This conductor brings 40 A to the fixed side of a contact pair and leads the arc away when the pair opens. The datum is the centre of the seat for a 4 × 4 silver tip, which faces +y and takes 4 N from the moving contact; closed, that contact's nose reaches x = 4.5. A coil's 2.5 mm wire end, parallel to y at x = −3.75, z = 5.25, from y = −7.5 to −2, is to be welded on. A steel yoke with its face at x = 0.2, from y = −7 downwards, is to be brazed on. The arc must end up beside a stack of plates that starts at x = 2.4 and spans y −6.3 to −28.3. The case holds parts up to z ±7.5. 2,000,000 a year are needed.

Tip seat, arc horn and arc runner can be one ribbon, so this is a single strip of copper, 1 × 6, stamped and bent. At 40 A it carries 6.7 A/mm². The 6 width leaves 1 on each side of the tip for the braze.

From the seat the strip rises at nearly 40° into a horn beyond the moving contact's nose, so the arc's foot runs off the silver. It then folds back under the seat and goes straight down beside the plates, to y = −28.3, their full height. That leg's back lies on the yoke, and its front stands 1.2 from the first plate.

At the other end the strip turns down, and a tab 4.2 long stands 3.4 above its edge, flat against the coil's wire. All bends have a 1 mm inner radius, equal to the thickness, so soft copper does not crack.

The model, in CadQuery:

```python
"""Fixed contact. The brief's datum, the centre of the tip's seat, is at (-30, 5.3, 3) here; the axes point the same way."""

import math

import cadquery as cq

STRIP_T = 1
STRIP_W = 6
FIXED_PATH = [(-35.5, -1), (-35.5, 4.8, 1.5), (-26.5, 4.8, 1.5), (-23, 7.5, 1.5), (-20.5, 3, 1.5), (-29.3, -0.6, 1.5), (-29.3, -23)]
WELD_TAB = (4.2, 3.4)


def band(path, width):
    """An outline of even width along a path."""
    points = [cq.Vector(*p[:2]) for p in path]

    # Points on the centre line with their direction of travel, three per bend
    stations = [(points[0], points[1] - points[0])]
    for before, corner, after, p in zip(points, points[1:], points[2:], path[1:-1]):
        radius = p[2]
        u = (corner - before).normalized()
        v = (after - corner).normalized()
        half = u.getAngle(v) / 2
        reach = radius * math.tan(half)
        middle = corner + (v - u).normalized() * (radius / math.cos(half) - radius)
        stations += [(corner - u * reach, u), (middle, u + v), (corner + v * reach, v)]
    stations.append((points[-1], points[-1] - points[-2]))

    def side(distance):
        return [
            (p + cq.Vector(-d.y, d.x).normalized() * distance).toTuple()[:2]
            for p, d in stations
        ]

    left, right = side(width / 2), side(-width / 2)
    outline = cq.Workplane("XY").moveTo(*right[0])
    for edge in (left, right[::-1]):
        outline = outline.lineTo(*edge[0])
        for i in range(1, len(edge) - 1, 3):
            outline = outline.lineTo(*edge[i]).threePointArc(edge[i + 1], edge[i + 2])
        outline = outline.lineTo(*edge[-1])
    return outline.wire()


x, y = FIXED_PATH[0]
strip = band(FIXED_PATH, STRIP_T).extrude(STRIP_W)
weld_tab = (
    cq.Workplane("XY")
    .box(STRIP_T, WELD_TAB[0], WELD_TAB[1], centered=(True, False, False))
    .translate((x, y, STRIP_W))
)

result = strip.union(weld_tab)
```
